The pin is a fixed pivot for a swinging bucket ring in a centrifuge rotor, supported at one end only. Distances are from the inner face of the aluminium prong that holds it.

Outward: the prong is 12.5 mm thick, with a 9.5 mm H6 hole. The hole's mouth is a seat 10.95 mm across, closing at 14 degrees a side for 2.1 mm, then at 8 degrees until it meets the hole at 3.5 mm. Beyond the prong come a 1.6 mm washer and a 4 mm thin M8 nut, set to 6 N m with no way to hold the pin.

Inward: the ring's wall is 5 mm thick, has an 11 mm bore and starts at 0.3 mm or more. A bucket fills the space inside it, so nothing may project there. The pin goes in from that side.

The ring pulls sideways with 4.69 kN, about 3 mm from the face, on every run. Grease, detergent and steam at 121 °C are normal. We use 4,800 a year.

Bending on a short cantilever, repeated every run, decides this pin. It is 17-4PH, turned and threaded soft, hardened, then ground as one profile so that journal, taper and shank share an axis.

The journal is 10.95 mm across for 0.05 mm of play, and 5.2 mm long, so it stops 0.1 mm inside the ring's wall at the closest. A 14-degree taper matches the seat and runs into the shank through a 3 mm blend. A square shoulder would have only a 0.7 mm step for its radius. If the taper gave no support, bending stress at its end would be 4,690 × 5.9/85 = 326 MPa, about a third of yield.

The shank is 9.52 mm, a press fit that keeps the pin still while the nut turns. It has a short lead-in and ends at 11.5 mm, inside the prong, so the nut draws the taper home. The M8 thread runs to 20 mm, 1.9 mm past the nut.

The model, in OpenSCAD:

```openscad
// Pivot pin. The journal ends on z = 0, the thread points up.

$fn = 96;

FINE_EDGE = 0.3;
M8 = 8;
PIN_HOLE_D = 9.5;
JOURNAL_D = 10.95;
JOURNAL_L = 5.2;
SHANK_D = PIN_HOLE_D + 0.02;  // the press fit keeps it from turning with its nut
SHANK_L = 11.5;
SEAT_ANGLE = 14;  // a side, from the journal down to the shank
SEAT_BLEND = 3;
LEAD_D = 9.1;  // the shank's lead-in
LEAD_L = 0.5;
PIN_L = 20;  // from the journal to the tip
TIP_EDGE = 0.9;

BLEND_STEPS = 8;

module section() {
    root = [SHANK_D / 2, (JOURNAL_D - SHANK_D) / 2 / tan(SEAT_ANGLE)];
    blend_centre = root + SEAT_BLEND * [1, tan(SEAT_ANGLE / 2)];

    polygon(concat(
        [
            [0, -JOURNAL_L],
            [JOURNAL_D / 2 - FINE_EDGE, -JOURNAL_L],
            [JOURNAL_D / 2, -JOURNAL_L + FINE_EDGE],
            [JOURNAL_D / 2, 0]
        ],
        // blend from the conical seat into the shank
        [for (i = [0 : BLEND_STEPS])
            let (a = 180 + SEAT_ANGLE * (1 - i / BLEND_STEPS))
            blend_centre + SEAT_BLEND * [cos(a), sin(a)]],
        [
            [SHANK_D / 2, SHANK_L - LEAD_L],
            [LEAD_D / 2, SHANK_L],
            [M8 / 2, SHANK_L],
            [M8 / 2, PIN_L - TIP_EDGE],
            [M8 / 2 - TIP_EDGE, PIN_L],
            [0, PIN_L]
        ]
    ));
}

module pin() {
    rotate_extrude() section();
}

pin();
```
